Outer body of a talking desk cube, 3,000 a year. Datum in mm: cube's middle in x and y, front at y −57.15, z up from the table.
- Outside: 114.3 cube from z 3; front, roof and sides seamless and square.
- A computer unit, 110.9 wide, slides in from the rear 1.3 low, on runners reaching x ±52.8 (soles z 14.7 when home). Four M3 screws from below at (±50.5, ±48), faces z 7.5.
- Its panel's tongue, 58 long, reaches z 116.2 at y 53 to 55.
- Speaker plate: four grommets, bore 6, clamped to 4.6 from y −48.45, at x ±32.5, z 21.5 and 106.
- Speaker openings 32 across at x ±32.5, z 58.5; 38 mm mesh discs behind, notched 2.4 wide at top and bottom.
- Light hole 6.8 at z 99.3.
- Microphone at y −29.15: lip seat z 114.8; tray face z 108.8, M2.5 at (±14.5, −17.15).
- 200 N on the roof, 0.5 flex.

Seamless faces and a stiff roof call for one metal piece, and 3,000 a year carries a die. I cast it in A380. The core draws to the rear, and slides form sides, roof and underside, so the outside needs no draft.

The core's 0.9° thickens the side walls from 1.7 to 3.5 mm and the roof from 1.9 to 3.7 mm toward the front. The roof's rear edge is free, since the tongue stands 0.2 mm clear of its groove. Taken as a strip on the side walls alone, 110 mm in span, 112 wide and 2.8 thick on average, the roof bends 200 × 110³ / (48 × 71,000 × 205) = 0.4 mm under 200 N at its middle, within the 0.5.

Four lugs take the M3 threads. Rails between them carry the computer unit while it slides. Each grommet gets a 5.6 mm spigot, 4.6 mm long, whose end stops the screw head and so sets the squeeze. Small pins enter the mesh discs' notches and fix the angle of the weave.

The lip seat, the tray's rib faces and the tongue's groove are milled, since the cast roof slopes. The groove leaves 0.9 mm of roof, and 0.8 at its rear corner under the rounded edge, which is the place to test.

The part in build123d (millimetres):

```python
"""Shell."""

import math
from build123d import *

EDGE, GAP = 114.3, 3
HALF, FRONT, TOP = EDGE / 2, -EDGE / 2, GAP + EDGE
EDGE_R, HEM_R, LIP_R = 2.5, 1, 0.4
SPEAKER_X, SPEAKER_Z, OPENING_D, RECESS, FLARE = 32.5, 58.5, 32, 4.5, 10
SPEAKERS = (-SPEAKER_X, SPEAKER_X)
LIGHT_HOLE = 6.8
LIGHT_Z = TOP - 18
MIC_D, MIC_Y = 9, FRONT + 28
MESH_WIRE = 0.5
MESH_CRIMP = 0.22  # a wire's rise at each crossing
GRILLE_T = MESH_WIRE + 2 * MESH_CRIMP
FACE, SIDE, ROOF, INNER_R = 2.2, 1.7, 1.9, 1.2  # walls; sides and roof thicken toward the front
CORE_DRAFT, BOSS_DRAFT, CAST_ROOT_R = 0.9, 3, 0.8  # of the die
SKIRT, SKIRT_FRONT = 1.4, 1.8  # walls round the base
LUG_D, LUG_Z, LUG_TOP = 6.6, GAP + 4.5, GAP + 9  # tapped lugs for the base
LUGS = [(x, y) for y in (-48, 48) for x in (-50.5, 50.5)]
RAIL_X = 50.8
RAIL_Z = LUG_TOP - 1.8
GRILLE_D = 38
GRILLE_EAR_D = 6
GRILLE_PIN_AT = 19
GRILLE_PIN_D = 2
MOUNTS = [(x, z) for z in (21.5, 106) for x in SPEAKERS]  # of the speaker unit
MOUNT_D, MOUNT_Y, SPIGOT_D, SPIGOT_L = 8.5, FRONT + 8.7, 5.6, 4.6  # a spigot on each boss carries a grommet and stops its screw
MOUNT_HOLE, MOUNT_HOLE_DRAFT, MOUNT_HOLE_DEEP = 2.92, 0.8, 7.5  # cored for DIN 7500 M3: 2.75 at the screw's tip
TONGUE_W, GROOVE_DEEP, GROOVE_PLAY, GROOVE_CUTTER = 60, 1, 0.2, 20  # the roof's groove for the rear panel
WALL = 2
ROOT_R = 0.5
DRAFT = 1
BOOT_H = 4.8
SEAL_H = 2.2
SEAL_FOLD = 1
MIC_SEAT_D, MIC_SEAT_Z = 20, TOP - 2.5  # a level spot face for the lip
BOOT_Z = MIC_SEAT_Z + SEAL_FOLD - SEAL_H - BOOT_H
TRAY_AT = 12
TRAY_RIB_X, TRAY_RIB_W, TRAY_RIB_STOCK, TRAY_THREAD, TRAY_DRILLED = 14.5, 5.6, 0.5, 4.8, 5.6  # two ribs under the roof, milled and tapped M2.5
TRAY_SCREWS = [(side * TRAY_RIB_X, MIC_Y + TRAY_AT) for side in (-1, 1)]
PANEL_Y = HALF - 2.2  # its outer face
CARRIER_Z = GAP + 12
UP = (Align.CENTER, Align.CENTER, Align.MIN)
DOWN = (Align.CENTER, Align.CENTER, Align.MAX)


def slope(degrees):
    return math.tan(math.radians(degrees))


def under(z=0):
    """A plane at z that looks down and keeps y."""
    return Plane((0, 0, z), x_dir=(-1, 0, 0), z_dir=(0, 0, -1))


def to_front(x, y, z):
    """A place whose z looks to the front, with y up."""
    return Location((x, y, z), (90, 0, 0))


def to_rear(x, y, z):
    """A place whose z looks to the rear, with y up."""
    return Location((x, y, z), (-90, 0, 180))


def to_floor(x, y, z):
    """A place whose z looks down and that keeps x."""
    return Location((x, y, z), (180, 0, 0))


def boss(tip_d, height, draft=DRAFT, mode=Mode.ADD):
    """A drafted boss on each current place."""
    Cone(tip_d / 2 + height * slope(draft), tip_d / 2, height, align=UP, mode=mode)


def cored_hole(mouth_d, depth, draft=DRAFT):
    """A drafted hole down from each current place."""
    Cone(mouth_d / 2 - depth * slope(draft), mouth_d / 2, depth, align=DOWN, mode=Mode.SUBTRACT)


def shell_room():
    """The room behind the front wall and above the lugs; it opens to the rear."""
    rib_l = MIC_Y + TRAY_AT + TRAY_RIB_W / 2 + 0.4 - FRONT - FACE
    rib_draft = rib_l * slope(CORE_DRAFT)
    with BuildPart() as room:
        with BuildSketch(Plane.XZ.offset(-HALF)):
            with Locations((0, LUG_TOP)):
                Rectangle(EDGE - 2 * SIDE, TOP - ROOF - LUG_TOP, align=(Align.CENTER, Align.MIN))
        extrude(amount=EDGE - FACE, taper=CORE_DRAFT)
        fillet(room.edges().group_by(Axis.Y)[1].sort_by(Axis.Z)[-2:], INNER_R)

        # Ribs under the roof for the microphone's tray
        with BuildSketch(Plane(to_rear(0, FRONT + FACE, BOOT_Z - TRAY_RIB_STOCK - rib_draft))):
            with GridLocations(2 * TRAY_RIB_X, 0, 2, 1):
                RectangleRounded(TRAY_RIB_W + 2 * rib_draft, TOP - BOOT_Z + 2, INNER_R + 0.2, align=(Align.CENTER, Align.MIN))
        extrude(amount=rib_l, taper=CORE_DRAFT, mode=Mode.SUBTRACT)
        fillet([e for e in room.edges(Select.NEW) if e.length > rib_l / 2], INNER_R)

        # Pads that deepen the two openings, and bosses for the speaker unit
        with BuildSketch(Plane(to_rear(0, FRONT + FACE, SPEAKER_Z))):
            with GridLocations(2 * SPEAKER_X, 0, 2, 1):
                Circle(GRILLE_D / 2 + 0.3)
                SlotCenterToCenter(2 * GRILLE_PIN_AT, GRILLE_EAR_D + 0.6, rotation=90)
            with GridLocations(EDGE - 2 * SIDE, 0, 2, 1):
                Rectangle(20, 20)
        extrude(amount=RECESS - FACE, taper=2 * BOSS_DRAFT, mode=Mode.SUBTRACT)
        with Locations([to_rear(x, FRONT + FACE, z) for x, z in MOUNTS]):
            boss(MOUNT_D, MOUNT_Y - FRONT - FACE, BOSS_DRAFT, Mode.SUBTRACT)
        fillet([e for e in room.edges().group_by(Axis.Y)[0] if e.center().Z > LUG_TOP + 2], CAST_ROOT_R)
    return room.part


def shell_well():
    """The room for the base, round the four lugs and the two rails; it opens downward."""
    with BuildPart() as well:
        with BuildSketch(Plane.XY.offset(GAP)):
            with Locations((0, FRONT + SKIRT_FRONT)):
                RectangleRounded(EDGE - 2 * SKIRT, EDGE + 10, INNER_R, align=(Align.CENTER, Align.MIN))
        extrude(amount=LUG_TOP, taper=DRAFT)
        with BuildSketch(Plane.XZ.offset(-HALF - 20)):
            with Locations((0, LUG_TOP - 20 * slope(CORE_DRAFT))):
                Rectangle(2 * EDGE, EDGE, align=(Align.CENTER, Align.MIN))
        extrude(amount=EDGE + 20, taper=CORE_DRAFT, mode=Mode.SUBTRACT)
        root = LUG_D + 2 * LUG_TOP * slope(BOSS_DRAFT)
        with BuildSketch(under(LUG_Z + LUG_TOP)):
            with Locations([(x + math.copysign(LUG_D, x), y) for x, y in LUGS]):
                SlotCenterToCenter(2 * LUG_D, root)
        extrude(amount=LUG_TOP, taper=BOSS_DRAFT, mode=Mode.SUBTRACT)
        with BuildSketch(under(RAIL_Z + LUG_Z)):
            with GridLocations(2 * (RAIL_X - LUG_Z * slope(BOSS_DRAFT) + LUG_D), 0, 2, 1):
                Rectangle(2 * LUG_D, LUGS[2][1] - LUGS[0][1])
        extrude(amount=LUG_Z, taper=BOSS_DRAFT, mode=Mode.SUBTRACT)
    return well.part


def shell_casting():
    """The shell as it leaves the die."""
    room, well = shell_room(), shell_well()
    with BuildPart() as shell:
        with Locations((0, 0, GAP)):
            Box(EDGE, EDGE, EDGE, align=UP)
        fillet([e for e in shell.edges() if e.center().Z > GAP + 1], EDGE_R)
        fillet(shell.faces().sort_by(Axis.Z)[0].edges(), HEM_R)
        add([room, well], mode=Mode.SUBTRACT)
        fillet([e for e in shell.edges() if e.length > HALF and abs(e.center().X) > RAIL_X + 1 and LUG_Z < e.center().Z < CARRIER_Z], ROOT_R)  # the rails' roots

        # Pins for the grilles; spigots for the grommets, cored for thread-forming screws
        with Locations([to_rear(x, FRONT + RECESS, SPEAKER_Z + side * GRILLE_PIN_AT) for x in SPEAKERS for side in (-1, 1)]):
            boss(GRILLE_PIN_D - 0.2, GRILLE_T, 2 * BOSS_DRAFT)
        with Locations([to_rear(x, MOUNT_Y, z) for x, z in MOUNTS]):
            boss(SPIGOT_D, SPIGOT_L, BOSS_DRAFT)
        chamfer(shell.edges(Select.LAST).group_by(Axis.Y)[-1], 0.4)
        with Locations([to_rear(x, MOUNT_Y + SPIGOT_L, z) for x, z in MOUNTS]):
            cored_hole(MOUNT_HOLE, MOUNT_HOLE_DEEP, MOUNT_HOLE_DRAFT)

        # Speaker openings, light and microphone inlet
        with Locations([to_front(x, FRONT, SPEAKER_Z) for x in SPEAKERS]):
            cored_hole(OPENING_D, RECESS, FLARE)
        with Locations(to_rear(0, FRONT + FACE, LIGHT_Z)):
            cored_hole(LIGHT_HOLE + 2 * FACE * slope(BOSS_DRAFT), FACE, BOSS_DRAFT)
        with Locations((0, MIC_Y, TOP)):
            cored_hole(MIC_D, 2 * ROOF, BOSS_DRAFT)
        outside = [shell.faces().sort_by(Axis.Y)[0], shell.faces().sort_by(Axis.Z)[-1]]
        fillet([e for face in outside for wire in face.inner_wires() for e in wire.edges() if e.radius > LIGHT_HOLE / 2 + 0.5], LIP_R)
    return shell.part


casting = shell_casting()
with BuildPart() as shell:
    add(casting)
    with Locations([to_floor(x, y, LUG_Z) for x, y in LUGS]):  # M3
        Cylinder(1.5, LUG_TOP - GAP - 2, align=DOWN, mode=Mode.SUBTRACT)
    with BuildSketch(Plane.XZ.offset(-PANEL_Y - GROOVE_PLAY)):
        with Locations((0, TOP - ROOF + GROOVE_DEEP - GROOVE_CUTTER / 2)):
            SlotCenterToCenter(TONGUE_W, GROOVE_CUTTER)
    extrude(amount=WALL + 2 * GROOVE_PLAY, mode=Mode.SUBTRACT)

    # The seats of the microphone's lip and tray, cut in one set-up, and the tray's threads
    with Locations((0, MIC_Y, MIC_SEAT_Z)):
        Cylinder(MIC_SEAT_D / 2, ROOF, align=DOWN, mode=Mode.SUBTRACT)
    with Locations([(x, y, BOOT_Z) for x, y in TRAY_SCREWS]):
        Box(2 * TRAY_RIB_W, MIC_SEAT_D, ROOF, align=DOWN, mode=Mode.SUBTRACT)
        Cylinder(1.25, TRAY_THREAD, align=UP, mode=Mode.SUBTRACT)
        Cylinder(2.05 / 2, TRAY_DRILLED, align=UP, mode=Mode.SUBTRACT)

result = shell.part
```
